Small underwater cameras and lamps share one round housing, closed by a glass disc. Design the ring that keeps the glass in.

Lengths run back from the housing's front face:

- The glass is 30 mm across and 6 thick, flush with the face, over a viewing bore of 26 mm.
- An O-ring lies round the glass in a recess 33.2 mm across and 3 deep, open to the front. It seals on the rim of the glass.
- The housing has an outside thread M40 × 1 from the face to 14 mm back, and a collar 42 mm across at 18 mm.
- At 150 m the sea presses the glass inwards with 1.5 MPa, so the ring carries only handling loads and the O-ring's push.
- The ring must not narrow the view, and must come off without special tools.

Sea water, 960 a year.

Since the sea holds the glass on its seat, the ring can be light: a threaded cap, 45 mm across and 21.5 long. It is turned from aluminium and anodised black.

A lip 4 mm thick covers the O-ring's recess and laps 2 mm over the glass all round. Its opening is 26 mm, the same as the viewing bore, and flares to 29 at the front.

The thread is 13 mm long, of which 10 engage. In front of it a relief 40.6 mm across and 4 long lets the tool run out, so that the lip can seat flat on the housing. The back edge stops 0.5 mm short of the collar for the same reason: the ring must tighten on the face, not on the collar. It is bored and threaded in one go, parted off, and faced at the front.

CAD program (build123d, mm):

```python
"""Small bezel. z runs forward from the housing's back end, and the housing's front face lies at z = 56."""

from build123d import *

Y = Vector(0, 1, 0)
Z = Vector(0, 0, 1)


def at(point, way=Z, x=None):
    """A place whose z points along way. A screw set there goes in against way."""
    return Plane(origin=point, x_dir=x, z_dir=way).location


SMALL_POD = dict(body=36, waist=35, thread=40, pitch=1, collar=38, face=56, bezel=45, glass=30, thick=6, room=26, shelf=26, back=18, anode=at((0, -18, 6.5), -Y))
BEZEL_LIP = 4


def half_section(*steps):
    """The section of a round piece, from corners given as (diameter, z)."""
    with BuildSketch(Plane.XZ) as section:
        with BuildLine():
            Polyline([(d / 2, z) for d, z in steps], close=True)
        make_face()
    return section.sketch


def pod_bezel(thread, pitch, collar, face, bezel, room, **_):
    end, relief = face + BEZEL_LIP, thread + 0.6
    with BuildPart() as p:
        revolve(half_section((thread + 1, collar + 0.5), (bezel - 1, collar + 0.5), (bezel, collar + 1), (bezel, end - 1), (bezel - 2, end), (room + 3, end), (room, end - 1.5),
                             (room, face), (relief, face), (relief, face - 4), (thread, face - 4), (thread, collar + 1)), Axis.Z)
    return p.part


result = pod_bezel(**SMALL_POD)
```
